This pinion sits on a small geared stepper and swings a toy rover's camera up and down through an acetal gear sector. From the motor's mounting face, the 5 mm shaft ends at 10 mm and carries two flats, 3 mm apart, from 4 mm to its end; the sector (54 teeth to the full circle, module 0.8, 20° pressure angle, no shift) lies from 7.4 to 10.9 mm with its axis 28.8 mm away, a fixed plate stands at 11.2 mm, and the camera's body turns inside a 20 mm radius about the sector's axis. It works dry at 15 rpm, carries up to 0.028 N m, is regularly stalled against an end stop, and is needed 30,000 times a year.

A centre distance of 28.8 mm at module 0.8 gives 72 teeth in all, so the pinion has 18. Their tips reach 8 mm from the shaft and pass the camera's body with 0.8 mm to spare.

When the motor stalls, the tooth load is 0.028 / 0.0072 = 3.9 N. That is light enough for nylon, which runs dry against the acetal sector. The part is injection moulded.

The bore has the shaft's two flats, at 2.94 mm for a light press. It is 6 mm long, the flats' full length, so the pinion stops where they begin and needs no gauge. Its outer end is then flush with the shaft, 1.2 mm from the plate.

The teeth take the outer 3.5 mm and overlap the sector by 2.6 mm. The other 2.5 mm is a plain hub, 8 mm across, with a chamfered mouth. A ring-shaped recess 2 mm deep in the toothed end keeps the walls even.

The model, in build123d:

```python
"""Tilt pinion. z = 0 is its toothed end, flush with the shaft's end and 10 mm from the motor's mounting face; z points toward the motor."""

import math
from functools import cache
from build123d import *

DRAFT, FINE_DRAFT = 1, 0.6  # degrees; the hub has the first, while teeth, recess and bore are straight
LEAD_IN = 0.3  # on bores, keys and sockets
MODULE = 0.5
TOOTH_PLAY = 0.05
FACE = 3.5
WEB = 1.5
RIM = 1.3
TILT_MODULE = 0.8
TILT_PINION = 18
STEPPER_SHAFT = 5
STEPPER_FLATS = 3
STEPPER_FLATS_L = 6
UP = (Align.CENTER, Align.CENTER, Align.MIN)
CUT, KEEP = Mode.SUBTRACT, Mode.INTERSECT


def slope(angle):
    return math.tan(math.radians(angle))


def polar(start, reach, angle):
    return start[0] + reach * math.cos(math.radians(angle)), start[1] + reach * math.sin(math.radians(angle))


def posts(spots, d, root, tip, draft=FINE_DRAFT, mode=Mode.ADD):
    """Bosses or cored holes along z: d across at the tip, wider by their draft at the root."""
    high = abs(tip - root)
    with Locations(*[Location((x, y, root), (180 * (tip < root), 0, 0)) for x, y in spots]):
        if draft:
            Cone(d / 2 + high * slope(draft), d / 2, high, align=UP, mode=mode)
        else:
            Cylinder(d / 2, high, align=UP, mode=mode)


def bore_edges(part, z):
    """The rim of the bore on the axis, at height z."""
    faces = part.faces().filter_by(Plane.XY).filter_by_position(Axis.Z, z - 0.01, z + 0.01)
    return min((wire for face in faces for wire in face.inner_wires()), key=lambda wire: wire.length).edges()


def root_radius(teeth, shift=0, module=MODULE):
    return module * (teeth / 2 - 1.25 + shift)


@cache
def toothed(teeth, shift=0, module=MODULE):
    """An involute outline of 20 degrees, a tooth on +x."""
    pressure = math.radians(20)
    base, root, tip = module * teeth / 2 * math.cos(pressure), root_radius(teeth, shift, module), module * (teeth / 2 + 1 + shift - 0.06 * (shift > 0))
    involute = lambda a: math.tan(a) - a
    half = lambda r: math.degrees((math.pi / 2 + 2 * shift * math.tan(pressure) - TOOTH_PLAY / MODULE) / teeth + involute(pressure) - involute(math.acos(min(base / r, 1))))
    low = max(base, root + 0.05)
    at = lambda r, side, step=0: polar((0, 0), r, step * 360 / teeth + side * half(r))
    with BuildLine() as tooth:
        for side in (-1, 1):
            Line(at(root, side), at(low, side))
            ThreePointArc(at(low, side), at((low + tip) / 2, side), at(tip, side))
        Line(at(tip, -1), at(tip, 1))
        Line(at(root, 1), at(root, -1, 1))
    with BuildSketch() as gear:
        make_face([edge.rotate(Axis.Z, k * 360 / teeth) for k in range(teeth) for edge in tooth.edges()])
    return gear.sketch


def cored(teeth, shift, hub, face, floor, module=MODULE):
    """Leaves a rim and a hub, joined by the web."""
    with BuildSketch(Plane.XY.offset(face)) as ring:
        Circle(root_radius(teeth, shift, module) - RIM)
        Circle(hub / 2, mode=CUT)
    extrude(ring.sketch, floor - face, mode=CUT)


with BuildPart() as pinion:
    extrude(toothed(TILT_PINION, 0, TILT_MODULE), FACE)
    cored(TILT_PINION, 0, STEPPER_SHAFT + 2.4, 0, FACE - WEB, TILT_MODULE)
    posts([(0, 0)], STEPPER_SHAFT + 3, FACE, STEPPER_FLATS_L, DRAFT)
    with BuildSketch():
        Circle(STEPPER_SHAFT / 2)
        Rectangle(STEPPER_SHAFT, STEPPER_FLATS - 0.06, mode=KEEP)
    extrude(amount=STEPPER_FLATS_L, mode=CUT)
    chamfer(bore_edges(pinion, STEPPER_FLATS_L), LEAD_IN)  # it stops on the ends of the shaft's flats

result = pinion.part
```
